- Side plate that ties an upright to the end of a robot's arm beam and carries the fixed end of a small air cylinder. One on each side of the arm; four a year.
- Datum: the arm's pivot, x along the beam, z up toward the upright.
- Beam: 50 high about z = 0, ending at x = 472.5. M5 bolts at x = 349 and 460, z = ±12.
- Upright: 25 wide about x = 460, standing on the beam. M5 bolts at z = 40 and 65.
- Cylinder stud: 12 across, held by an M5 bolt at x = 398, z = 41. The cylinder pulls or pushes with up to 82 N, nearly along z, 36 mm out from the plate.
- The upright carries half of an intake and cube of about 7 kg.
- A thicker bearing plate is bolted on over the front four holes.

Beam and upright have flush sides, so one flat plate across both makes the corner stiff. It is laser-cut from 6061-T6 and anodised. Being flat, the same piece serves left and right.

The intake's weight is small for six M5 bolts. The cylinder sets the thickness, because its stud stands well out: 82 x 0.036 = 3 N m tries to bend the plate about the beam's upper edge, 16 mm away. Taking 44 mm of width as working, 2 mm sheet sees about 100 MPa, which 6061-T6 bears. At 1 mm it would be four times as much and would yield.

The outline is full height at the upright, up to z = 86, and slopes down to z = 24 at the rear bolts. The slope leaves 13 mm of metal beyond the stud's hole and drops the corner that would carry nothing. All seven holes are 5.5 mm.

The model, in OpenSCAD:

```openscad
// Cheek, drawn flat from the arm's pivot: y here is the brief's z, and the thickness runs along z.

$fn = 96;

TUBE = 25;
HALF = TUBE / 2;
THIN = 2;
M5_HOLE = 5.5;
HEAD_X = 460;
CHEEK_BOLTS = [-12, 12, 40, 65];
CHEEK_REAR_BOLTS = [[349, -12], [349, 12]];
ROLLER_HINGE = [428, -84];
ROLLER_ANGLE = 31;
ROLLER_TAIL = [-53, 9];
ROLLER_BASE_X = 398;
RAM_LONG = 146;
eps = 0.01;

function turned(point, angle, centre = [0, 0]) =
    centre + [
        point[0] * cos(angle) - point[1] * sin(angle),
        point[0] * sin(angle) + point[1] * cos(angle)
    ];

ROLLER_PIN = turned(ROLLER_TAIL, ROLLER_ANGLE, ROLLER_HINGE);
ROLLER_BASE = [ROLLER_BASE_X, ROLLER_PIN[1] + sqrt(pow(RAM_LONG, 2) - pow(ROLLER_PIN[0] - ROLLER_BASE_X, 2))];

// A polygon with round corners.
module rounded(points, r = 3) {
    offset(r = r) offset(delta = -r) polygon(points);
}

// A flat piece on z = 0 with holes of diameter d; its outline is the child.
module plate(thick, holes, d) {
    difference() {
        linear_extrude(thick) children();
        for (p = holes)
            translate([p[0], p[1], -eps]) cylinder(d = d, h = thick + 2 * eps);
    }
}

front = HEAD_X + HALF;
outline = [[338, -TUBE], [front, -TUBE], [front, 86], [HEAD_X - 18, 86], [338, 24]];

plate(THIN, concat(CHEEK_REAR_BOLTS, [for (z = CHEEK_BOLTS) [HEAD_X, z]], [ROLLER_BASE]), M5_HOLE)
    rounded(outline);
```
